Four hundred times a year, a welded oil tank 490 mm wide inside needs its bottom closed. The two side pieces end in flat 5 mm lips that leave a gap 360 mm wide, centred on the tank, and the end walls stand at the two ends of its 672 mm length. The tank sees 0.2 bar plus 250 mm of oil, and it must drain through an M18 × 1.5 threaded boss, 30 mm across, on the centre line and within 100 mm of the rear end.

A flat plate, 672 × 360 × 5 mm, fills the gap. At the thickness of the lips, both faces line up for a butt weld. S235 is enough: taken as a clamped strip across the full 490 mm, the bottom sees 0.022 × 490² / (2 × 5²) = 106 MPa, against 235 at yield.

The plate is laser cut and needs no bends. Its one hole is 18.5 mm, 50 mm from the rear edge, which leaves 35 mm between the boss and that edge for the torch. The hole clears the M18 thread, so the boss can be welded underneath. A boss inside would stand up as a rim and hold oil back. The plate is powder coated after welding.

CAD program (OpenSCAD, mm):

```openscad
// Body floor.

$fn = 96;

BODY_FRONT = -32;
BODY_REAR = 640;
BODY_FLOOR = 145;
BODY_T = 5;
FLOOR_HALF = 180;
DRAIN = [590, 0];
PORT_D = 18;

translate([0, 0, BODY_FLOOR])
    linear_extrude(height = BODY_T)
        difference() {
            translate([(BODY_FRONT + BODY_REAR) / 2, 0])
                square([BODY_REAR - BODY_FRONT, 2 * FLOOR_HALF], center = true);
            translate(DRAIN)
                circle(d = PORT_D + 0.5);
        }
```
